Kerb on a vehicle's load deck. It holds back dropped bolts and nuts that roll toward the passage to the rear equipment bay.

- Datum: deck surface, on the vehicle's centre line, in the plane of the two rear towers' front faces; x forward.
- The passage between the towers is 920 wide.
- Free deck for the kerb: x = 0 to 235.
- The feet of a load pass over it 58 above the deck.
- Deck: 12 mm mild steel, which can be drilled and tapped.
- A boot may stand on it: 1 kN.
- It must come off for repainting the deck.
- 20 a year.

A bolt stops at a few centimetres of height, and load feet pass at 58, so 40 mm serves both. The length of 904 ends 8 mm short of the passage's width on each side.

Solid bar of this size would be heavy for no gain. Instead, 3 mm DC01 is laser-cut and bent four times into a hat with a 60 mm crest, sloping sides and flat feet, 172 wide in all. The slopes let a boot slide off and not catch.

Under 1 kN spread over 100 mm of length, the crest sees 15 Nm / 150 mm³ = 100 MPa.

Eight countersunk M4 screws go through the feet into the deck, so nothing stands proud and the kerb lifts off. They are 9 mm from the edge and clear of the bend. The cut edges are chamfered 0.3.

The model, in CadQuery:

```python
"""Ridge. The origin is on the deck under the kerb's middle, 86 forward of the brief's datum, so that the rear foot ends at the brief's x = 0."""

import math
import cadquery as cq

SKIN = 3
EDGE_BREAK = 0.3  # on the cut edges that a hand meets, which are dressed to it by hand
RIDGE_L = 904
RIDGE = (126, 60, 40)
RIDGE_FOOT = 23
RIDGE_SCREWS = [(a * 77, 216 * k) for a in (-1, 1) for k in (-2, -1, 1, 2)]
CLEARANCE = {3: 3.4, 4: 4.5, 5: 5.5, 6: 6.6, 8: 9, 10: 11, 12: 13.5, 14: 15.5, 16: 17.5}  # ISO 273


def sunk_holes(body, points, thread, z=0, d=None):
    """Countersinks for ISO 10642 heads."""
    top = body.copyWorkplane(cq.Workplane("XY", origin=(0, 0, z)))
    return top.pushPoints(points).cskHole(d or CLEARANCE[thread], 2 * 1.12 * thread, 90)


(foot, crest, height), t = RIDGE, SKIN / 2
mitre = t * math.tan(math.atan2(height - SKIN, (foot - crest) / 2) / 2)
side = [
    (crest / 2 + mitre, height),
    (foot / 2 + mitre, SKIN),
    (foot / 2 + RIDGE_FOOT, SKIN),
    (foot / 2 + RIDGE_FOOT, 0),
    (foot / 2 - mitre, 0),
    (crest / 2 - mitre, height - SKIN),
]
bends = "|Y and (not (<X or >X))"

ridge = (
    cq.Workplane("XZ")
    .polyline(side + [(-x, z) for x, z in side[::-1]])
    .close()
    .extrude(RIDGE_L / 2, both=True)
)
# bent to an inside radius of one thickness
ridge = ridge.edges(bends).edges(">>Z[1] or <<Z[1]").fillet(SKIN)
ridge = ridge.edges(bends).edges(">Z or <Z").fillet(2 * SKIN)
# both edges of the sheet's cut faces
ridge = ridge.faces("<X or >X or <Y or >Y").edges("not |Z").chamfer(EDGE_BREAK)
ridge = sunk_holes(ridge, RIDGE_SCREWS, 4, SKIN)

result = ridge
```
